A 9 W video transmitter, 33.5 mm square and 13 mm high, rides in the rear of a small quadcopter between two identical supports, one at each side, which hold it 7 mm above the deck so that two 4 mm battery leads can pass lengthwise beneath. Its M2 threads, 4 mm deep on a 20 mm square, are reached by M2 x 12 screws from under the 2.5 mm deck, which also offers 3 mm holes 15 mm to each side of the transmitter's middle and 15.25 mm fore and aft. Propeller discs pass 23 mm from the middle line, a lid lies 25 mm above the deck, the unit needs air to keep cool, and we build 600 supports a year.

One support has to space the transmitter, guard its edge and let air in. I print it in PA12 powder, because its lips and undercuts would need slides in a mould.

Two 5 mm wide feet, 7 mm high, stand under the transmitter's screws, which clamp them to the deck with 2.5 mm of thread engaged. The feet and the 1.5 mm soles beside them leave some 13 mm between the two supports for the leads. Pegs of 2.7 mm drop into the deck's holes and stop the piece from turning; their ends are chamfered to find the holes.

Above the feet, a 1.45 mm wall wraps side and corners with 0.3 mm of play, and a 2.5 mm lip reaches over the top. The piece slides on from the side. It ends 18.5 mm from the middle line, 4.5 mm short of the blades, and 22.8 mm up.

A window of 22.5 x 7.5 mm, flared outward to 28 x 13.5, lets air onto the transmitter. The flare ends on a 0.8 mm land, so no edge prints as a feather.

The part in CadQuery (millimetres):

```python
"""Bay side. Cradles one edge of the video transmitter, whose screws clamp its feet; its origin is the middle of the bay, on the deck."""

import cadquery as cq

ARM_T = 5
PLATE_T = 2.5
ARM_Z = 7
MIDDLE_Z = ARM_Z + ARM_T
DECK_Z = MIDDLE_Z + PLATE_T
M2_HOLE = 2.2
STACK = 30.5  # standard square of a 30 mm flight stack
VTX_PITCH = 20
PEG_X = 15
PEG_D = 2.7
PRINT_PLAY = 0.3
LEAD_IN = 0.3
BAY_X, BAY_TOP, BAY_HALF_L = 18.5, 37.3, 18.5
BAY_BEVEL, BAY_WINDOW = (28, 13.5), (22.5, 7.5)
BAY_LAND = 0.8  # the window's bevel ends on a land as thick as the thinnest wall that prints
BAY_SOLE = [(7.6, 10), (13, 10), (13, BAY_HALF_L), (6.6, BAY_HALF_L)]
BAY_FOOT_D, BAY_SOLE_T = 5, 1.5
VTX_SIZE, VTX_H, VTX_RISE = 33.5, 13, 7
UP = (True, True, False)

half = [(11, BAY_HALF_L), (16, BAY_HALF_L), (BAY_X, BAY_HALF_L - 1.8)]
plan = half + [(x, -y) for x, y in half[::-1]]
room, middle = VTX_SIZE + 2 * PRINT_PLAY, VTX_RISE + VTX_H / 2
screws = [(VTX_PITCH / 2, s * VTX_PITCH / 2) for s in (1, -1)]

wall = (
    cq.Workplane("XY")
    .polyline(plan)
    .close()
    .extrude(BAY_TOP - DECK_Z)
    .edges("|Z and (not <X)")
    .fillet(1)
    .edges("|Z and <X")
    .fillet(0.5)
    .cut(cq.Workplane("XY").box(25.6, 50, VTX_RISE, centered=UP))
)
feet = (
    cq.Workplane("XY")
    .pushPoints([(x + 1.5, y) for x, y in screws])
    .slot2D(3 + BAY_FOOT_D, BAY_FOOT_D)
    .extrude(VTX_RISE)
)
sole = (
    cq.Workplane("XY")
    .polyline(BAY_SOLE)
    .close()
    .extrude(BAY_SOLE_T)
    .edges("|Z and <X")
    .fillet(1)
)
holes = cq.Workplane("XY").pushPoints(screws).circle(M2_HOLE / 2 + 0.1).extrude(VTX_RISE)
vtx = (
    cq.Workplane("XY", origin=(0, 0, VTX_RISE))
    .box(room, room, VTX_H + PRINT_PLAY, centered=UP)
    .edges("|Z")
    .fillet(3)
)
window = (
    cq.Workplane("YZ", origin=(BAY_X, 0, middle - 0.5))
    .rect(*BAY_BEVEL)
    .workplane(offset=room / 2 + BAY_LAND - BAY_X)
    .rect(*BAY_WINDOW)
    .workplane(offset=-BAY_LAND)
    .rect(*BAY_WINDOW)
    .loft(ruled=True, combine=False)
)
pegs = (
    cq.Workplane("XY")
    .pushPoints([(PEG_X, s * STACK / 2) for s in (1, -1)])
    .circle(PEG_D / 2)
    .extrude(-PLATE_T)
    .faces("<Z")
    .edges()
    .chamfer(LEAD_IN)
)

result = (
    wall.union(feet)
    .union(sole)
    .union(sole.mirror("XZ"))
    .cut(holes)
    .cut(vtx)
    .cut(window)
    .union(pegs)
)
```
